A robot hand's palm has a removable cover at its lower left side, beside the thumb's opening. Datum: X across the palm, Y toward the back of the hand, Z up from the wrist face, in mm.

- Fill the gap in the palm's skin left of X −27, in front of Y 9.5 and below Z 70, flush with its neighbours. The skin stands at X −41 from Z 59 up and draws in to X −30 at Z 38.
- The neighbour in front is a painted aluminium casting.
- A rubber boot hooks behind the front face. The groove of its lip takes a 1.3 mm wall, and the opening's left edge is at X −32.3, from Z 46 to 70.
- The back shell offers one M2 × 6 screw, pointing forward at X −33, Z 57. Its boss ends at Y 3, with 4.4 mm of screw beyond.
- 2,000 a year.

The neighbours settle the outside, so my choices are the wall, the fixing and the material. I cast it in A380 and paint it, so that it matches the casting beside it. The wall is 1.3 mm, which is what the boot's groove takes, and I keep it for the whole cover.

The front face has a notch for the thumb's opening, with its edge at X −32.3. The metal left of that edge holds the boot's hook.

For the screw I grow a lug inward from the side wall, 5 mm deep and about 5 mm high, with its face at Y 3. The M2 thread runs right through it, so all 4.4 mm of the screw engages, more than two diameters. The lug tapers toward its free end to leave the die. The edges along the seams carry draft, and the upper back corner is rounded.

CAD program (build123d, mm):

```python
"""Side cover."""

import functools
import math
from bisect import bisect
from itertools import accumulate
from build123d import *

DRAFT = 1.2  # degrees, on most cast and moulded faces; some have only about half of it
SEAM = 0.15  # between neighbouring covers
PARTING, SHELL_WALL = 3, 1.3
PALM_ROWS = [
    (33, -23, 22, -23, 22.5, (2, 2)),
    (38, -30, 27, -23, 22.5, (2.3, 2.3)),
    (44, -36, 32, -22.5, 22.5, (2.7, 2.7)),
    (51, -40, 36, -22, 23, (3.1, 3.1)),
    (59, -41, 38.5, -21, 23, (3.5, 3.7)),
    (69, -41, 40.5, -18.5, 23, (4, 4.6)),
    (78, -41, 41, -15.4, 23, (4.2, 4.7)),
    (84, -41, 41, -17.2, 23, (4.2, 4.8)),
    (97, -41, 41, -16, 23, (4.2, 5.6)),
    (110, -41, 41, -15, 23, (4.2, 6)),
    (116, -41, 41, -13, 22.8, (4.2, 6)),
    (121, -41, 41, -10.5, 22.3, (4.2, 6)),
]
SIDE_COVER = (-27, 9.5, 70)  # it lies left of, before and below this corner
SIDE_JOIN = (-33, 57)
BOOT_SEAT, BOOT_FACING = (-19, -13, 55), (-0.23, -1, 0.09)
BOOT_WINDOW = [(-32.3, 46, 5), (0.8, 38.5, 14), (0.8, 69.5, 12), (-32.3, 70.3, 3)]
BOOT_RECESS = [(-50, 30), (-8.5, 30), (5.2, 44, 18), (5.2, 72.6, 12), (-29, 75.8, 10), (-50, 92)]
SIDE, FRONT, PLAN = Plane.YZ, Plane.XZ, Plane.XY
UPRIGHT = Plane((0, 0, 0), x_dir=(0, 0, 1), z_dir=(0, 1, 0))
SEAT = Plane(BOOT_SEAT, z_dir=BOOT_FACING)
LEAN = math.tan(math.radians(DRAFT))


def outline(plane, corners):
    with BuildSketch() as flat:
        area = sum(a[0] * b[1] - a[1] * b[0] for a, b in zip(corners, corners[1:] + corners[:1]))
        Polygon(*[c[:2] for c in corners[:: 1 if area > 0 else -1]], align=None)
        for u, v, radius in (c for c in corners if len(c) > 2 and c[2]):
            fillet(flat.vertices().sort_by_distance((u, v, 0))[0], radius)
    return plane * flat.sketch.face()


def box(u0, u1, v0, v1, radius=0):
    return [(u0, v0, radius), (u1, v0, radius), (u1, v1, radius), (u0, v1, radius)]


def grown(corners, by):
    """An anticlockwise outline, moved outward."""
    out = []
    for before, corner, after in zip(corners[-1:] + corners[:-1], corners, corners[1:] + corners[:1]):
        a, b = (Vector(q[1] - p[1], p[0] - q[0]).normalized() for p, q in ((before, corner), (corner, after)))
        point = Vector(corner[:2]) + (a + b) * (by / (1 + a.dot(b)))
        out.append((point.X, point.Y, corner[2] + by * math.copysign(1, a.cross(b).Z) if len(corner) > 2 and corner[2] else 0))
    return out


def across(corners, x0, x1, mode=Mode.ADD):
    """Extrudes an outline in y and z along x."""
    return extrude(outline(SIDE.offset(x0), corners), amount=x1 - x0, mode=mode)


def drawn(plane, corners, *levels, flare=-LEAN, mode=Mode.ADD):
    """An outline drawn out of its plane to one side or both, with draft."""
    return loft([outline(plane.offset(h), grown(corners, flare * abs(h))) for h in sorted({0, *levels})], ruled=True, mode=mode)


def turned(profile, plane=PLAN, mode=Mode.ADD):
    """Revolves corners (radius, height) about the plane's normal."""
    return revolve(plane * outline(FRONT, profile), Axis(plane.origin, plane.z_dir), mode=mode)


def bore(at, along, d, depth):
    turned(box(0, d / 2, 0, depth), Plane(at, z_dir=along), Mode.SUBTRACT)


def section(x, y0, y1, z0, z1, n, mid, side, steps=16):
    """The outline across X: y0 to y1 wide at height mid, z0 to z1 high; n above and below: 2 an ellipse, 6 nearly square."""
    y, half, edges = (y0 + y1) / 2, (y1 - y0) / 2, []
    for high, power in list(zip((z1 - mid, z0 - mid), n))[side < 0 : 2 - (side > 0)]:
        lean = min(1.5 * LEAN * abs(high), 0.6 * half)
        turns = [k * math.pi / 400 for k in range(401)]
        rise = [abs(math.sin(t)) ** (2 / power) if 0 < k < 400 else 0 for k, t in enumerate(turns)]
        fine = [(y + (half - lean * r) * math.copysign(abs(math.cos(t)) ** (2 / power), math.cos(t)), mid + high * r) for t, r in zip(turns, rise)]
        run = [0, *accumulate(math.dist(a, b) for a, b in zip(fine, fine[1:]))]
        spots = [(bisect(run, s := run[-1] * k / steps) - 1, s) for k in range(1, steps)]
        points = [fine[0], *([a + (b - a) * (s - run[i]) / (run[i + 1] - run[i]) for a, b in zip(fine[i], fine[i + 1])] for i, s in spots), fine[-1]]
        ways = [Vector(0, -lean, way * high).normalized() * (run[-1] / steps) for way in (1, -1)]
        edges.append(Edge.make_spline([Vector(x, *p) for p in points], ways, parameters=list(range(steps + 1)), scale=False))
    return Wire(edges + [Edge.make_line((x, y0, mid), (x, y1, mid))] * abs(side))


def even(rows, count):
    """Rows at even steps, on curves that pass through the given ones and never overshoot them."""
    flat = [(*r[:5], *r[5], r[6]) for r in rows]
    steps = [math.hypot(b[0] - a[0], max(abs(v - u) for u, v in zip(a[1:5], b[1:5]))) for a, b in zip(flat, flat[1:])]
    rates = [[(v - u) / h for u, v in zip(a, b)] for a, b, h in zip(flat, flat[1:], steps)]
    slopes = [rates[0], *([2 * p * q / (p + q) if p * q > 0 else 0 for p, q in zip(a, b)] for a, b in zip(rates, rates[1:])), rates[-1]]
    out = []
    for i in range(count):
        s, k = i * sum(steps) / (count - 1), 0
        while k < len(steps) - 1 and s > steps[k]:
            s, k = s - steps[k], k + 1
        t, h = s / steps[k], steps[k]
        r = [(1 + 2 * t) * (1 - t) ** 2 * a + t * (1 - t) ** 2 * h * p + t * t * (3 - 2 * t) * b + t * t * (t - 1) * h * q for a, b, p, q in zip(flat[k], flat[k + 1], slopes[k], slopes[k + 1])]
        out.append((*r[:5], (r[5], r[6]), r[7]))
    return out


def within(rows, wall):
    """The rows of the room inside a wall."""
    near = [(rows[max(k - 1, 0)], rows[min(k + 1, len(rows) - 1)]) for k in range(len(rows))]
    return [(r[0], *(r[i] + wall * math.hypot(1, (b[i] - a[i]) / (b[0] - a[0])) * (1 if i % 2 else -1) for i in range(1, 5)), *r[5:]) for r, (a, b) in zip(rows, near)]


def skin(rows, plane, side=0):
    """A smooth solid through even rows; side 1 or -1 gives what lies above or below their widest line."""
    return Solid.make_loft([plane * section(*r, side) for r in rows])


@functools.cache
def palm_skin(side, wall=0):
    rows = [(*row, PARTING - side * bool(wall)) for row in PALM_ROWS]
    return skin(even(within(rows, wall), 28), UPRIGHT, side)


def behind_seat(corners, level, keep, flare):
    """A prism along y, cut off at a plane parallel to the boot's seat."""
    with BuildPart() as prism:
        loft([outline(FRONT.offset(h), grown(corners, (h - 15) * flare)) for h in (-5, 40)], ruled=True)
        split(bisect_by=SEAT.offset(level), keep=keep)
    return prism.part


def on_seat(corners, low, high):
    """A slab of an outline, between two planes parallel to the boot's seat."""
    with BuildPart() as slab:
        add(behind_seat(corners, low, Keep.TOP, 0))
        split(bisect_by=SEAT.offset(high), keep=Keep.BOTTOM)
    return slab.part


def side_zone(gap):
    """What the side cover takes of the skin."""
    x, y, z = SIDE_COVER
    with BuildPart() as zone:
        drawn(SIDE.offset(x + gap), grown([(-30, 20), (y, 20), (y, z, 6), (-30, z)], gap), -16, flare=-LEAN / 2)
    return zone.part


def side_cover_body():
    with BuildPart() as body:
        add(palm_skin(0))
        add(side_zone(-SEAM / 3), mode=Mode.INTERSECT)
        add(behind_seat(BOOT_RECESS, 0, Keep.TOP, 2 * LEAN), mode=Mode.SUBTRACT)
    return body.part


def side_room():
    x, z = SIDE_JOIN
    with BuildPart() as room:
        add(palm_skin(0, SHELL_WALL))
        add(behind_seat(grown(BOOT_RECESS, SHELL_WALL), -SHELL_WALL, Keep.TOP, 2 * LEAN), mode=Mode.SUBTRACT)
        add(on_seat(BOOT_WINDOW, -SHELL_WALL - 0.5, 0.5))
        across(box(-20, 12, 30, 72), -45, -26, Mode.INTERSECT)
        loft([outline(SIDE.offset(at), box(PARTING - 5 - more, PARTING + more / 2, z - 2.6 - more, z + 2.6 + more, 0.8)) for at, more in ((x + 2.6, -0.1), (-42, 0.16))], mode=Mode.SUBTRACT)  # lug for the screw
    return room.part


cast = False

with BuildPart() as cover:
    add(side_cover_body())
    add(side_room(), mode=Mode.SUBTRACT)
    if not cast:
        bore((SIDE_JOIN[0], PARTING + 0.5, SIDE_JOIN[1]), (0, -1, 0), 2, 6)

result = cover.part
```
